In a six-axis arm the turret turns on the waist and carries the shoulder drive. Measure from the shoulder axis and the arm's middle plane. The waist's flat collar lies 94 mm below, with M6 threads 72 mm fore and aft and 22 mm to each side, and two 6 mm dowels, one 56 mm aft and 30 mm toward the reducer's side, the other diagonally opposite. On one side, 40 mm out, sits a reducer with a 110 mm flange, an 86 mm body and eight M4 screws on a 98 mm circle; its motor is 82 mm across as far as 36 mm out on the other side, and at most 55 mm from there to its end, 72 mm out. There a 90 x 115 x 13 mm bearing starts 58 mm out and must slide on its inner ring. The upper arm's two sides also start 58 mm out. Leads rise through the collar's centre and leave through the bearing. The motor runs on 200 V, so the turret needs an M4 earth screw of its own, reached through the bearing. The upper arm's end stops, two 30 mm buffers, meet the turret low on its front and back at 111 degrees each way. Peak torque is 157 N m. Thirty are needed a year.

Thin walls leave a wide hollow behind narrow openings: 112 mm across and running down into the neck, behind bores of 86 and 78 mm. A cutter cannot reach all of that, but a sand core can, and a pattern suits 30 a year. The material is A356 with walls of 8 mm, about 6 mm in the hub and round the reducer's flange, and 14 mm where the reducer is screwed on. Below that seat the neck is solid for 30 mm, and the foundry must chill or feed it there, or it shrinks to pores. Peak torque stresses the 124 mm neck to only about 2 MPa, so casting sets the wall, not strength.

The barrel is 112 mm wide, which leaves 2 mm to each side of the upper arm. Below it the neck flares to a foot 170 mm long, so that the outer screws find metal at 72 mm and a driver reaches them from above. The flare also meets the upper arm's buffers.

The bearing's hub is machined 0.02 mm under 90 mm, and its shoulder stops 0.5 mm short of the ring, which can then slide. Leads enter by a 40 mm hole in the sole and leave through the hub, where a lug takes the earth screw. One dowel has a round hole and the other a slot, so small errors in spacing do not jam them.

CAD program (CadQuery, mm):

```python
"""Turret, drawn side on: x forward, y up, z along the shoulder axis toward the reducer. The origin is on that axis, in the arm's middle plane."""

import math
import cadquery as cq

SCREW_CLEAR = 6.6
LEAD_IN = 0.5
PILOT_PLAY = 0.02  # off the diameter of every pilot
DOWEL_SLOT = 1.2  # length of a dowel's slot, times its width
MARK_D, MARK_DEPTH = 3, 2  # zero marks
DRAFT = 1.5

SHOULDER_H = 290
GEAR_PCD, GEAR_SCREWS, GEAR_SCREW, GEAR_BODY = 98, 8, 4, 86
BEARING_BORE, BEARING_WIDTH = 90, 13  # ball bearing 61818-2RS, 90 x 115 x 13
BEARING_FLOAT = 0.5  # the reducers fix the joints, so the inner ring of each support bearing slides, and stands this far off its shoulder
EARTH_LUG_T = 10

COLLAR_TOP = 196
TURRET_R, TURRET_HALF, TURRET_WALL = 64, 56, 8
TURRET_SOLE = COLLAR_TOP - SHOULDER_H
TURRET_NECK_R, TURRET_FLARE_H = 62, 36
TURRET_FOOT_D, TURRET_FOOT_T, TURRET_SCREW_SEAT = 170, 7, 4
TURRET_PINS, TURRET_PIN_DEPTH = [(30, -56), (-30, 56)], 10  # as (z, x); a hole for the first pin and a slot for the second
SHOULDER_SEAT, SHOULDER_WALL, SHOULDER_RECESS = 40, 14, 113
CHEEK = 58  # from the arm's middle to the inner face of each side of the upper arm
SHOULDER_HUB_BORE, TURRET_CABLE_HOLE = 78, 40
TURRET_EARTH, TURRET_EARTH_Z = (34, 0), -52  # in the hub, beside the motor's brake
TURRET_MARK = (TURRET_R - 1, 0, TURRET_HALF - 10)


def over_xy(z):
    return cq.Workplane("XY", origin=(0, 0, z))


def along_y(y):
    """A workplane at a height, with (z, x) as its coordinates."""
    return cq.Workplane("ZX", origin=(0, y, 0))


def turned(profile):
    """Revolves (radius, z) corners about Z."""
    return cq.Workplane("XZ").polyline(profile).close().revolve(360, (0, 0, 0), (0, 1, 0))


def turret_skin():
    """A barrel on a round neck that flares into the foot."""
    foot = (
        cq.Workplane("XY")
        .moveTo(0, 0)
        .lineTo(TURRET_NECK_R, 0)
        .lineTo(TURRET_NECK_R, TURRET_SOLE + TURRET_FLARE_H)
        .tangentArcPoint((TURRET_FOOT_D / 2, TURRET_SOLE + TURRET_FOOT_T), relative=False)
        .lineTo(TURRET_FOOT_D / 2, TURRET_SOLE)
        .lineTo(0, TURRET_SOLE)
        .close()
        .revolve(360, (0, 0, 0), (0, 1, 0))
        .intersect(cq.Workplane("XY").box(2 * TURRET_FOOT_D, 2 * TURRET_FOOT_D, 2 * TURRET_HALF))
    )
    # a casting parted at z = 0: drafted both ways, its edges rounded
    barrel = (
        cq.Workplane("XY")
        .circle(TURRET_R)
        .extrude(TURRET_HALF, taper=DRAFT)
        .faces(">Z")
        .edges()
        .fillet(4)
        .mirror("XY", union=True)
    )
    return foot.union(barrel)


def turret_room():
    low, high = TURRET_WALL - TURRET_HALF, SHOULDER_SEAT - SHOULDER_WALL
    floor = TURRET_SOLE + TURRET_WALL
    hub_end = -CHEEK - BEARING_WIDTH - 3
    earth_lug = (
        over_xy(TURRET_EARTH_Z)
        .center(TURRET_EARTH[0] + 3, TURRET_EARTH[1] - 2)
        .rect(16, 18)
        .extrude(EARTH_LUG_T)
        .edges("|Z")
        .fillet(4)
    )
    return (
        along_y(floor)
        .circle(TURRET_NECK_R - TURRET_WALL)
        .extrude(-floor)
        .faces("<Y")
        .edges()
        .fillet(4)
        .intersect(over_xy(low).rect(2 * TURRET_R, -2 * TURRET_SOLE).extrude(high - low))
        .union(over_xy(low).circle(TURRET_R - TURRET_WALL).extrude(high - low))
        .union(along_y(TURRET_SOLE - 3).circle(TURRET_CABLE_HOLE / 2).extrude(TURRET_WALL + 3))
        .union(over_xy(hub_end).circle(SHOULDER_HUB_BORE / 2).extrude(low - hub_end))
        .cut(earth_lug)
    )


def bearing_hub(root):
    """The hub for a support bearing on the cable side, with a shoulder for its inner ring."""
    r, collar, end = (BEARING_BORE - PILOT_PLAY) / 2, BEARING_BORE / 2 + 2, -CHEEK - BEARING_WIDTH
    return turned([(0, root), (collar, root), (collar, BEARING_FLOAT - CHEEK), (r, BEARING_FLOAT - CHEEK), (r, end + LEAD_IN), (r - LEAD_IN, end), (0, end)])


def gear_seat():
    """The recess for the reducer and the fitting bore for its body, with a lead-in."""
    recess, bore, back = SHOULDER_RECESS / 2, GEAR_BODY / 2, SHOULDER_SEAT - SHOULDER_WALL
    return turned([
        (0, TURRET_HALF),
        (recess, TURRET_HALF),
        (recess, SHOULDER_SEAT),
        (bore + LEAD_IN, SHOULDER_SEAT),
        (bore, SHOULDER_SEAT - LEAD_IN),
        (bore, back),
        (0, back),
    ])


def dowel_slot(d, at, toward):
    """As wide as its dowel and longer toward the hole or pilot that locates the piece, so that it only clocks it."""
    angle = math.degrees(math.atan2(toward[1] - at[1], toward[0] - at[0]))
    return along_y(TURRET_SOLE).center(*at).slot2D(DOWEL_SLOT * d, d, angle).extrude(TURRET_PIN_DEPTH)


def zero_mark(at):
    """A drilled dot, which lines up across a joint at its zero."""
    tip = 0.3 * MARK_D
    return (
        cq.Workplane("XY", origin=at)
        .polyline([(-MARK_DEPTH, 0), (MARK_DEPTH, 0), (MARK_DEPTH, MARK_D / 2), (tip - MARK_DEPTH, MARK_D / 2)])
        .close()
        .revolve(360, (0, 0, 0), (1, 0, 0))
    )


def make_turret():
    top = TURRET_SOLE + TURRET_SCREW_SEAT
    flange_holes = (
        over_xy(SHOULDER_SEAT - SHOULDER_WALL)
        .polarArray(GEAR_PCD / 2, 180 / GEAR_SCREWS, 360, GEAR_SCREWS)
        .circle(GEAR_SCREW / 2)
        .extrude(SHOULDER_WALL)
    )
    foot_holes = along_y(TURRET_SOLE).rarray(44, 144, 2, 2).circle(SCREW_CLEAR / 2).extrude(TURRET_SCREW_SEAT)
    screw_seats = along_y(top).rarray(44, 144, 2, 2).circle(11.5 / 2).extrude(TURRET_FLARE_H - TURRET_SCREW_SEAT)
    pin_hole = along_y(TURRET_SOLE).center(*TURRET_PINS[0]).circle(6 / 2).extrude(TURRET_PIN_DEPTH)
    earth_hole = over_xy(TURRET_EARTH_Z).center(*TURRET_EARTH).circle(4 / 2).extrude(EARTH_LUG_T)
    return (
        turret_skin()
        .union(bearing_hub(-TURRET_HALF))
        .cut(turret_room())
        .cut(gear_seat())
        .cut(flange_holes)
        .cut(foot_holes)
        .cut(screw_seats)
        .cut(pin_hole)
        .cut(dowel_slot(6, TURRET_PINS[1], TURRET_PINS[0]))
        .cut(earth_hole)
        .cut(zero_mark(TURRET_MARK))
    )


result = make_turret()
```
